A warehouse robot's steel deck lies on two lengthwise tubes, 50 mm square, whose inner faces are 367 mm apart, and these ribs tie the tubes together and hold up the 6 mm deck plate between them. The hardest-worked rib carries 2.2 kN, spread along its length. Cables cross it in the lowest 24 mm, up to 125 mm either side of the middle, and at two of the three places a removable hatch and the deck plate meet on top of the rib and both need a seat; 600 a year, welded indoors by a busy shop.

The rib fills the space between the tubes, so it is a plate on edge: 367 mm long and 50 mm high, level with the tubes top and bottom. The welder sets it flush and needs no jig for height.

Where two deck plates meet on it, each needs a few millimetres of seat. That sets the thickness at 12 mm, about 6 mm for each.

The cables pass through an arch in the lower edge, 320 mm wide and 25 mm high, with 12 mm corners. It leaves 25 mm of depth in the middle. There 2.2 kN spread over 367 mm gives a moment of 0.1 kN m, and with a section modulus of 12 x 25² / 6 = 1,250 mm³ the stress is about 80 MPa. S235 is ample and welds to the tubes without trouble. At both ends the full 50 mm height is left for the welds.

The model, in FreeCAD:

```python
"""Deck rib."""

import FreeCAD as App
import Part
from FreeCAD import Vector

WAIST_Y = 240
WAIST_T = 1.5
THICK = 12
POST = (40, 60)
POST_Y = WAIST_Y - WAIST_T - POST[1] / 2
BEAM = 50
RIB_ARCH = (320, 25)
RIB_END = POST_Y - BEAM / 2


rib = Part.makeBox(2 * RIB_END, BEAM, THICK, Vector(-RIB_END, 0, 0))

arch = Part.makeBox(RIB_ARCH[0], 2 * RIB_ARCH[1], THICK,
                    Vector(-RIB_ARCH[0] / 2, -RIB_ARCH[1], 0))
corners = [e for e in arch.Edges if e.BoundBox.ZLength > THICK / 2]
arch = arch.makeFillet(12, corners)

result = rib.cut(arch)
Part.show(result)
```
